On the back of a therapy glove, a flat plastic box joins the air hose from the table to five short tubes that run forward to the fingers. If someone tugs the hose, those tubes mustn't feel it. Design the tie between box and glove.

Datum is the middle of the box's underside, x forward to the fingers. The box is 37 mm long and 65 mm wide. Its floor has eight sewing holes of 1.4 mm, at x 4.5 and 8.5 and y ±5 and ±15. The glove's cloth back lies 7 mm below the underside and is free for sewing ahead of the box, under the five tubes. These leave the box 6.5 mm above its underside, and the middle three run nearly straight and level.

A tug pulls toward −x; the hose's plug lets go at about 15 N. The tie lies over the back of the hand, so it should be soft and flat. 30,000 a year.

A tug pulls the box backward, so the tie should be anchored ahead of it and work in plain tension. A strip of webbing does that and stays soft over the hand. It is cut to length, 38 mm wide and 1.5 mm thick.

It lies flat from x 0 to 33, and the box is set down on it. Under the box it covers both rows of holes, with 4.5 mm of cloth behind the rear row. The width leaves 4 mm outside the outermost holes.

Its last 12 mm, from x 21 to 33, are the foot on the glove. The box ends at x 18.5, so this foot is clear of it but under the tubes. It can be bar-tacked with the box already attached, while the tubes are folded aside and not yet joined to the fingers.

In a 15 N tug the webbing sees 15 / (38 × 1.5) = 0.26 MPa, and each of the eight holes carries about 2 N. With the box left 7 mm above the cloth, the strip would have to slope down to it. At 45° that slope takes 2 × 2.75 × π / 4 + 5.5 = 9.8 mm of webbing over a span of 7.8 mm, and only the tubes hold the box up. A tug would draw the box about 2 mm back and 5.5 mm down before the tie lay flat, and the nearly straight tubes would feel it first. The flat strip has no such slack.

The hose pulls about 7 mm above the strip, so a full tug still rocks the box on its rear edge, 27 mm behind the front holes. The front rises until the strip holds it down with 15 × 7 / 27 = 4 N. Over the 12 mm of webbing between front holes and foot, that is a rise of 12 × 4 / 15 = 3 mm, and it takes the tubes' ends back by about 1 mm.

This asks three things of the neighbours' designers. The box sits 5.5 mm lower, with its underside 1.5 mm above the cloth. The five tubes are cut 2 mm longer: 1 mm to reach the lower box and 1 mm for its rocking. And in the carrying case, the turn of hose that runs through the gap under the box goes over it instead, where the lower box leaves 5.5 mm more room for a hose 5 mm thick.

The part in OpenSCAD (millimetres):

```openscad
// Clamp tab. Webbing sewn under the clamp, which is the brief's box, and, ahead of it, on the glove's back, to lead a tug on the hose into the cloth.
// x and y are the brief's; z = 0 is the webbing's underside, 1.5 below the underside of the box

$fn = 96;

KNIT = 1.5;
TAB_W = 38;  // the webbing that ties the clamp to the back; it lies flat, and its last 12 are sewn to the back
TAB_L = 33;

translate([0, -TAB_W / 2, 0])
    cube([TAB_L, TAB_W, KNIT]);
```
